A toothed belt runs open between two finger covers on the side of a sliding fork stage. Close it off.

Datum: the rear pulley's axis; y toward the rear, so the front pulley is at y = -440; x = 0 at the covers' outer faces, positive toward the stage.

- Belt: 9 mm wide, centred at x = 10.5, its runs reaching z = +-18.
- The rear cover spans y = +-30 and the front one +-40 about its own pulley. Each is held by two M4 screws through its outer face, at +-24.75 and +-34.75 from its pulley at z = 0, which may hold this part too.
- The front cover shifts by up to 1.5 mm when the belt is tightened.
- A toothed bar slides overhead at z = 25.75, and the stage's side is at x = 28.7.
- It moves with the stage; fixed parts stand from x = -6.5 outward, and below z = -14 bolt heads from x = -3.7.
- 60 a year, clean room.

Fingers can come from above, from the side and from below. An angle covers the first two: 1.52 mm DC01, laser-cut, bent once and zinc plated.

The top leg lies at z = 24, 1.75 mm under the toothed bar and 4.6 above the belt. It reaches in to x = 27, close to the stage. The side leg hangs down to z = -21.5, past the lower run. The angle is 366 mm long, which leaves 1 mm to the rear cover and 3 to the front one, so the front cover can shift.

From the side leg a 20 mm high tongue runs out over each cover's face. The covers' own four screws hold it there, so this angle needs no fixings of its own. The rear holes are round and fix its place; the front ones are slots with 2 mm each way, which take up the belt's tightening. The tongues add only the sheet's thickness outside the covers.

Alone, this angle doesn't close the belt off from below: its side leg ends 3.5 mm past the lower run, and a finger can reach round it. The stage's underside is at z = 21.6, so the belt's inner side is open to that finger too. A second angle of the same sheet and length is therefore asked of the fork's designer, and the fork mustn't run without it. It is a piece of its own, since the belt has to be laid on between the two. It lies inside the first: a bottom leg with its underside at z = -21.5, from x = 3.5 to 26, and an inner leg from there up to z = 21. That leaves 2 mm to the belt and 1.5 to the fixed shaft coupling below, and the 3.5 mm slit beside the side leg is too narrow for a finger. The second angle is let down from above before the belt is laid on, and stays loose until the first is on. Two tabs, 16 mm wide, run on from its outer edge to x = 0 and are turned up there to z = 7, flat against the side leg. They carry M4 clinch nuts at z = 0, between the belt's runs and 100 mm from the ends. The side leg has two holes to match; two M4 x 6 button-head screws through them hold the second angle there, and their heads stay 2.8 mm clear of the fixed parts.

The model, in CadQuery:

```python
"""Fork shield. An angle over the blade belt's runs, from one cover to the other; a second angle, a piece of its own, is screwed to it.
Here y = 0 lies 11 in front of the rear pulley's axis; x and z are the brief's."""

import cadquery as cq

SKIN = 1.52
CLEAR = {3: 3.4, 4: 4.5, 5: 5.5, 6: 6.6, 8: 9, 10: 11}
BOTH = (-1, 1)
HANGER_Y = (11, -429)
HANGER_X = (33, 27.5)
HANGER_LONG = (60, 80)
HANGER_THICK = 25
CASE_LOW = (21.5, 31)
CASE_TOP = 24
CASE_X = 79.5
CASE_BOSS = 10.5
TAB_IN = 100  # the screws into the second angle's tabs, from the ends


def case_screws(k):
    return [s * (HANGER_LONG[k] - CASE_BOSS) / 2 for s in BOTH]


CASE_DEEP = [CASE_X - x - HANGER_THICK for x in HANGER_X]

rear, front = ([(y - x, 0) for x in case_screws(k)] for k, y in enumerate(HANGER_Y))
start, end = HANGER_Y[1] + HANGER_LONG[1] / 2 + 3, HANGER_Y[0] - HANGER_LONG[0] / 2 - 1
middle = (start + end) / 2
section = [
    (CASE_DEEP[1], CASE_TOP),
    (-SKIN, CASE_TOP),
    (-SKIN, -CASE_LOW[0]),
    (0, -CASE_LOW[0]),
    (0, CASE_TOP - SKIN),
    (CASE_DEEP[1], CASE_TOP - SKIN),
]
tabs = [(y, 0) for y in (start + TAB_IN, end - TAB_IN)]

angle = (
    cq.Workplane("XZ", origin=(0, start, 0))
    .polyline(section)
    .close()
    .extrude(start - end)
    .edges(cq.selectors.NearestToPointSelector((0, middle, CASE_TOP - SKIN)))
    .fillet(SKIN)
    .edges(cq.selectors.NearestToPointSelector((-SKIN, middle, CASE_TOP)))
    .fillet(2 * SKIN)
)

low, high = front[1][0] - 8, rear[0][0] + 6
strip = (
    cq.Workplane("YZ")
    .center((low + high) / 2, 0)
    .rect(high - low, 20)
    .extrude(-SKIN)
    .edges("|X")
    .fillet(5)
)

holes = cq.Workplane("YZ").pushPoints(rear + tabs).circle(CLEAR[4] / 2).extrude(-SKIN)
slots = cq.Workplane("YZ").pushPoints(front).slot2D(4 + CLEAR[4], CLEAR[4]).extrude(-SKIN)

result = angle.union(strip).cut(holes).cut(slots)
```
